This plate closes the end of a rail car and takes the blow if the car runs into its track buffers. Heights are from the floor, other sizes from the car's middle. Behind it is a channel 1,474 mm long, its top at 450 mm and its flange edges at y = 595, their corners rounded to 6 mm; the plate's outer face is to lie at y = 600. Side plates stand outside it, their inner faces at x = ±745. M10 screws enter from the sides at y = 545, heights 305 and 405; the upper ones also hold the side plates and must stay in when this plate comes off. Two 125 mm buffers press at x = ±535, height 355, with 12 kN each, backed by 10 mm ribs 50 mm to either side of each buffer's middle. A radar looks out through a snap-in cap for a 90 mm hole at height 335. A moving hood passes below, up to 247. Fifty are needed a year.

The buffer decides the thickness. Its 12 kN, spread over the 90 mm between two ribs, gives 12,000 x 90 / 8 = 135 N m. Over the plate's full height of 200 mm that is about 160 MPa in 5 mm of S235; in 4 mm it would be near 250 and yield.

The plate is laser-cut and folded back 100 mm at both ends, 1,490 mm over the returns, so the side screws pass through them. Inside, 3 mm is left at each end of the channel for shims, since folded lengths vary. Screw holes are 14 mm, which gives the M10 screws 2 mm all round. The upper ones run out to the edge as open slots: with the lower screws removed and the upper ones slack, the plate pulls straight off. It is 200 mm high, so its lower edge at 250 clears the hood by 3 mm. Left hanging on its screws it would sit 2 mm lower and leave only 1 mm, so its top is set flush with the channel's before they are tightened. The 90 mm hole takes the cap. Paint finishes it.

The model, in FreeCAD:

```python
"""End plate. It slides on and off the upper screws, which stay in and hold the side plates; the lower screws lock it.

y = 0 is its outer face, with y toward the car's middle; z = 0 is its top edge, 450 above the floor.
"""

import FreeCAD as App
import Part
from FreeCAD import Vector

WIDTH, LENGTH, TOP = 1500, 1200, 450
PLATE = 5  # sheet thickness; bent at an inside radius of one thickness
END_PLATE_Z, END_RETURN = 250, 100
SIDE_SCREW_Y, SIDE_SCREW_Z = 545, (305, 405)
SIDE_HOLE = 14
CAP_HOLE = 90
CAP_Z = 335


def block(x, y, r):
    """A full-height block from -x to x and from y to the ends of the returns, its upright edges at y rounded."""
    box = Part.makeBox(2 * x, END_RETURN - y, TOP - END_PLATE_Z, Vector(-x, y, END_PLATE_Z - TOP))
    edges = [e for e in box.Edges if e.CenterOfMass.y < y + 1 and abs(e.CenterOfMass.x) > 1]
    return box.makeFillet(r, edges)


x = WIDTH / 2 - PLATE
plate = block(x, 0, 2 * PLATE).cut(block(x - PLATE, PLATE, PLATE))

cap_hole = Part.makeCylinder(CAP_HOLE / 2, PLATE, Vector(0, 0, CAP_Z - TOP), Vector(0, 1, 0))

y = LENGTH / 2 - SIDE_SCREW_Y
r = SIDE_HOLE / 2
side_hole = Part.makeCylinder(r, WIDTH, Vector(-WIDTH / 2, y, min(SIDE_SCREW_Z) - TOP), Vector(1, 0, 0))

# the upper holes are slots, open at the ends of the returns
p = Vector(-WIDTH / 2, y, max(SIDE_SCREW_Z) - TOP)
sides = Part.makePolygon([
    p + Vector(0, 0, -r),
    p + Vector(0, END_RETURN, -r),
    p + Vector(0, END_RETURN, r),
    p + Vector(0, 0, r),
])
end = Part.Arc(p + Vector(0, 0, r), p + Vector(0, -r, 0), p + Vector(0, 0, -r)).toShape()
slot = Part.Face(Part.Wire(sides.Edges + [end])).extrude(Vector(WIDTH, 0, 0))

result = plate.cut(cap_hole).cut(side_hole).cut(slot)
Part.show(result)
```
